- Job: a bar that swings 27° about its own long axis line and drives a row of needles into bread.
- Datum: the pivot line; x along it from the middle, y toward the gripper's centre.
- Pivots: one 3 mm knurled pin at each end, 16 mm long, running in flanged bushes. The flanges' faces are 72.5 mm apart.
- Drive: a fork block 28 mm wide and 6 mm thick, with its back face at y = 17 mm and M4 threads at x = ±10.5 mm. It must be located sideways. It brings 60 N at y = 32 mm.
- Needle sheet: lies flat 3 mm below the pivot line. It has holes for M4 at x = ±5 and ±25 mm, and for 3 mm dowels at x = ±17.5 mm, all at y = 12 mm. It must go back in the same place after a change.
- Room: a fixed wall 4 mm behind the pivot line; a round part 24.5 mm in front of it.
- Washed, no grease. Quantity: 600 a year.

Everything this arm carries is located from the pivot line, so I mill it from 304 flat bar and drill its seats and threads in one jig. It is 72 mm long, which leaves 0.25 mm of end play at each bush, and 6 mm thick, so the needle sheet lies directly on its underside.

The outer edge is a 3 mm radius about the pivot line. It stays 1 mm from the wall at every angle. The inner edge stops at y = 22.5 mm and stays at least 1.8 mm short of the round part as it swings.

A pocket 28.1 mm wide takes the fork block with 0.1 mm of play. Its two screws pass through the bar from a notch in the outer edge, so their heads stay clear of the wall. The dowel seats are 2.98 mm, a press fit, and fix the needle sheet without setting. The pin seats are reamed to 3 mm and stop at a set depth, so both pins project equally.

The model, in build123d:

```python
"""Arm."""

from math import radians, tan
from build123d import *

M4 = 4
M4_CLOSE = 4.3
DRILL_POINT = 118
LEAD_IN = 0.3
END_X = 40
END_T = 6
BUSH_FLANGE_T = 0.75
PIN_D = 3
PIN_DEPTH = 9.5
PIN_DRILL_D, PIN_DRILL_PAST = 2.8, 0.5
PIN_SEAT_L = PIN_DEPTH - LEAD_IN + (PIN_D - PIN_DRILL_D) / 2
END_PLAY = 0.25  # at each end, between the arm and the bush's flange
ARM_HALF = END_X - END_T / 2 - BUSH_FLANGE_T - END_PLAY
ARM_T, ARM_REACH, ARM_CHAMFER = 6, 22.5, 1.2
NOTCH_HALF, NOTCH_Y = 15, 2.8
FORK_SCREW_X = 10.5
COMB_SCREW_Y = 12  # M4 screws, whose heads pass 1 mm clear of the needles' points on a straight driver
COMB_OUTER_X, COMB_INNER_X = 25, 5  # each midway between two needles
COMB_SCREW_XS = (-COMB_OUTER_X, COMB_INNER_X, COMB_OUTER_X)
COMB_HOLE_XS = (-COMB_INNER_X, *COMB_SCREW_XS)  # either inner hole takes the middle screw, so one arm and one comb serve both sides
DOWEL_D = 3
DOWEL_X = 17.5
DOWEL_SEAT_D = 2.98
FORK_HALF, FORK_SEAT_Y, FORK_PLAY = 14, 17, 0.1
UP = (Align.CENTER, Align.CENTER, Align.MIN)


def drill_point(d):
    return d / 2 / tan(radians(DRILL_POINT / 2))


half_t = ARM_T / 2
with BuildPart() as arm:
    with BuildSketch(Plane.YZ):
        with BuildLine():
            Polyline((0, -half_t), (ARM_REACH, -half_t), (ARM_REACH, half_t - ARM_CHAMFER), (ARM_REACH - ARM_CHAMFER, half_t), (0, half_t))
            ThreePointArc((0, half_t), (-half_t, 0), (0, -half_t))
        make_face()
    extrude(amount=ARM_HALF, both=True)
    with BuildSketch():
        with Locations((0, NOTCH_Y)):  # notch for the heads of the fork's screws
            Rectangle(2 * NOTCH_HALF, ARM_REACH, align=(Align.CENTER, Align.MAX))
        with Locations((0, FORK_SEAT_Y)):  # pocket that locates the fork
            Rectangle(2 * FORK_HALF + FORK_PLAY, ARM_REACH, align=(Align.CENTER, Align.MIN))
    extrude(amount=ARM_T, both=True, mode=Mode.SUBTRACT)
    with Locations(*[Plane((x, NOTCH_Y, 0), z_dir=(0, -1, 0)) for x in (-FORK_SCREW_X, FORK_SCREW_X)]):
        Hole(M4_CLOSE / 2)
    with Locations(*[(x, COMB_SCREW_Y) for x in COMB_HOLE_XS]):
        Hole(M4 / 2)
    with Locations(*[Plane((x, COMB_SCREW_Y, -half_t), z_dir=(0, 0, -1)) for x in (-DOWEL_X, DOWEL_X)]):
        CounterSinkHole(DOWEL_SEAT_D / 2, DOWEL_D / 2 + LEAD_IN, counter_sink_angle=90)
    for side in (-1, 1):  # seats of the pivot pins, which stop where the reaming ends
        with Locations(Plane((side * ARM_HALF, 0, 0), z_dir=(side, 0, 0))):
            CounterSinkHole(PIN_D / 2, PIN_D / 2 + LEAD_IN, PIN_SEAT_L, counter_sink_angle=90)
            Hole(PIN_DRILL_D / 2, PIN_SEAT_L + PIN_DRILL_PAST)
            with Locations(Pos(0, 0, -PIN_SEAT_L - PIN_DRILL_PAST) * Rot(180, 0, 0)):
                Cone(PIN_DRILL_D / 2, 0, drill_point(PIN_DRILL_D), align=UP, mode=Mode.SUBTRACT)

result = arm.part
```
